Turned by a dial, this part screws through a fixed bronze nut and pushes a hardened wedge 25 mm with 45 N, at 0.3175 mm a turn and with little friction at the tip. From the wedge's face in the retracted position, outward along the axis, a stop collar with an 8 mm bore lies at 7 to 17 mm with a 3 mm cross pin at 13 mm, the nut's 3/8-80 thread at 17 to 39.5 mm, followed by a 14.5 mm bore, the dial's 10 mm bore at 80 to 83.5 mm, a washer with a hole 8.2 mm across and 6.7 mm over its flats at 83.5 to 86.5 mm, and an M6 lock knob from 87 mm. The part must itself stop against the outer end of the nut's thread after 25 mm, the nut and collar go on from the wedge end, a hard twist can load either stop with 3 kN, and 100 are needed a year.

Everything sits on one axis, so the spindle is turned, in 303 stainless steel: it cuts cleanly at 80 threads an inch, does not rust and runs well in bronze. The thread is lapped to its own nut.

Thread and relief take 47.2 mm, close to the 22.5 mm of nut plus 25 mm of travel. They end at a 14 mm shoulder that meets the nut at full stroke and fits inside the 14.5 mm bore. The shoulder's other face, 15.5 mm further out, carries the dial.

The nose is 7.97 mm across, so nut and collar pass over it. At the cross hole 26 mm² remain, and 3 kN gives 115 MPa there. A socket in the tip takes a 5 mm steel ball, which touches the wedge on the axis and so adds little torque.

Outside the shoulder follow a 9.97 mm journal, two flats 6.5 mm apart and an M6 stud. The flats begin 0.5 mm inside the dial's bore and end 0.5 mm below the washer's face, so the knob clamps the dial and not the spindle.

CAD program (FreeCAD, mm):

```python
"""Spindle.

z runs outward from the nose's end, which lies 1.8 mm outside the wedge's face.
The _X places count the other way, with the wedge's face at -38.
"""

import FreeCAD as App
import Part
from FreeCAD import Vector

COARSE = {2.5: 0.45, 3: 0.5, 4: 0.7, 5: 0.8, 6: 1}
EDGE = 0.3
CHAMFER = 0.5
RELIEF = 2
PLAY = 0.03
PIN_FIT = 0.03
NUT_X = -59.5
PITCH = 25.4 / 80
TRAVEL = 25
WEDGE_X = -38
SCREW_D, NOSE_D, NOSE_L = 9.525, 8, 15.5  # 3/8-80 UNS, lapped to 0.01 of play in its own nut
TIP_D, TIP_SUNK = 5, 0.7  # the ball that pushes the wedge
TIP_DRILL, TIP_REAM = (4.8, 2.17), (TIP_D - PIN_FIT, 1.6)
SHOULDER_D, SHOULDER_T, JOURNAL_D = 14, 15.5, 10
KEY_D, KEY_FLATS, KEY_L, KEY_SUNK = 8, 6.5, 3, 0.5  # two flats for the keyed washer, which start inside the dial's bore
TAIL_D = 6
TAIL_L = 8
SPIGOT_L = 4.5
NUT_L = 22.5
CROSS_PIN_X = -51
CROSS_PIN_D = 3
NOSE_X = WEDGE_X - TIP_D / 2 + TIP_SUNK
SCREW_L = NOSE_X - NOSE_L - (NUT_X + SPIGOT_L - NUT_L) + TRAVEL  # the shoulder meets the nut at the top of the stroke
SHOULDER = NOSE_L + SCREW_L + SHOULDER_T
DIAL_X = -91
DIAL_L = 32
RECESS_L = SHOULDER - NOSE_X + DIAL_X
KEYED_SUNK = 1.5
JOURNAL_L = DIAL_L - RECESS_L - KEYED_SUNK - KEY_SUNK
TAIL = SHOULDER + JOURNAL_L + KEY_L


def rod(d, z0, z1):
    return Part.makeCylinder(d / 2, z1 - z0, Vector(0, 0, z0))


def blind(d, z0, z1):
    """A drilled hole from z0, at full size as far as z1, with its point."""
    return rod(d, z0, z1).fuse(Part.makeCone(d / 2, 0, 0.3 * d, Vector(0, 0, z1)))


def stud(d, z0, z1):
    """A thread from a shoulder at z0 to its tip at z1, with relief and chamfer."""
    start = z0 + RELIEF
    thread = rod(d, start, z1)
    thread = thread.makeChamfer(0.7 * COARSE[d], rims(thread, (d, z1)))
    return rod(d - 1.4 * COARSE[d], z0, start).fuse(thread)


def socket(drilled, reamed):
    return blind(drilled[0], 0, drilled[1]).fuse(rod(reamed[0], 0, reamed[1]))


def rims(piece, *circles):
    """The round edges at each (diameter, height)."""
    return [e for e in piece.Edges if isinstance(e.Curve, Part.Circle)
            and any(abs(2 * e.Curve.Radius - d) + abs(e.Curve.Center.z - z) < 1e-3 for d, z in circles)]


flange, key = SHOULDER - SHOULDER_T, SHOULDER + JOURNAL_L
spindle = rod(NOSE_D - PLAY, 0, NOSE_L).multiFuse([
    rod(SCREW_D, NOSE_L, flange - RELIEF),
    rod(SCREW_D - 1.4 * PITCH, flange - RELIEF, flange),
    rod(SHOULDER_D, flange, SHOULDER),
    rod(JOURNAL_D - PLAY, SHOULDER, key),
    rod(KEY_D, key, TAIL),
    stud(TAIL_D, TAIL, TAIL + TAIL_L),
]).removeSplitter()
spindle = spindle.makeChamfer(CHAMFER, rims(spindle, (SCREW_D, NOSE_L)))
spindle = spindle.makeChamfer(EDGE, rims(
    spindle, (NOSE_D - PLAY, 0), (SHOULDER_D, flange), (JOURNAL_D - PLAY, key), (KEY_D, TAIL)))
for x in (-KEY_FLATS / 2 - KEY_D, KEY_FLATS / 2):
    spindle = spindle.cut(Part.makeBox(KEY_D, KEY_D, KEY_L, Vector(x, -KEY_D / 2, key)))
spindle = spindle.cut(socket(TIP_DRILL, TIP_REAM))
spindle = spindle.cut(Part.makeCylinder(
    CROSS_PIN_D / 2, 2 * NOSE_D, Vector(0, -NOSE_D, NOSE_X - CROSS_PIN_X), Vector(0, 1, 0)))

result = spindle
Part.show(result)
```
